Two people carry a robot of up to 50 kg into its machine, each lifting by one of these parts on opposite sides of its head, so 400 are needed a year. Each joins a round aluminium housing, 306 mm outside with a 3 mm wall, which is straight for 52 mm above its lower edge and must stay closed to splashes of water, slurry and dilute cleaners. A fixed drip tray surrounds the housing, its rim at 205 mm radius and 9 mm above that edge; the arms sweep past 121 mm above the edge, and nothing on the head may reach beyond 375 mm from the axis.

Each lifter takes half the robot: 50 × 9.81 / 2 = 245 N. The handle is a U of 19 mm round 6063 bar, thick enough to hold comfortably. It is welded on, because screws would put holes in a housing that has to keep water out.

- **Reach.** The grip's axis lies 214 mm from the head's axis. Its inner side is then at 204.5 mm, so the tray's rim covers only 0.5 mm of it from below. Between grip and housing there are 51 mm for the fingers.
- **Height.** The bar's axis is welded 39.5 mm above the housing's lower edge. The fingers must close round the bar past the tray's rim, and a large hand's fingers are about 20 mm thick. At 33.5 mm they would have only √(9² + 24.5²) − 9.5 = 17 mm there; at 39.5 mm they have √(9² + 30.5²) − 9.5 = 22 mm, and a 2.5 mm weld still ends on the straight wall, at 39.5 + 9.5 + 2.5 = 51.5 mm.
- **Width.** The legs are 168 mm apart, which leaves 104 mm of straight grip between the bends.
- **Strength.** Each leg carries 123 N at 86 mm from the housing: 123 × 86 / (π × 19³ / 32) = 16 MPa. Welding softens the bar there, but it still bears several times that.
- **Making.** The bar is bent soft, as the 32 mm bend radius is tight for hardened bar. Both ends are then milled to the housing's 153 mm radius, so the weld has no gap to bridge.

The part in build123d (millimetres):

```python
"""Handle. The origin lies 120 mm out from the head's axis, at the height of the bar's axis, which is welded 39.5 mm above the housing's lower edge; x points outward and z up."""

from build123d import *

HOUSING_D = 306
HANDLE_D = 19
HANDLE_X = 214
HANDLE_Y = 84
HANDLE_BEND = 32
HANDLE_ROOT = 120
STAND = (Align.CENTER, Align.CENTER, Align.MIN)
CUT = Mode.SUBTRACT


def disc(d, z0, z1, at=((0, 0),), mode=Mode.ADD):
    with Locations(*[(x, y, z0) for x, y in at]):
        Cylinder(d / 2, z1 - z0, align=STAND, mode=mode)


reach = HANDLE_X - HANDLE_ROOT
with BuildPart() as handle:
    with BuildLine():
        FilletPolyline((0, -HANDLE_Y), (reach, -HANDLE_Y), (reach, HANDLE_Y), (0, HANDLE_Y), radius=HANDLE_BEND)
    with BuildSketch(Plane.YZ), Locations((-HANDLE_Y, 0)):
        Circle(HANDLE_D / 2)
    sweep()
    disc(HOUSING_D, -HANDLE_D, HANDLE_D, [(-HANDLE_ROOT, 0)], CUT)  # ends coped to the housing

result = handle.part
```
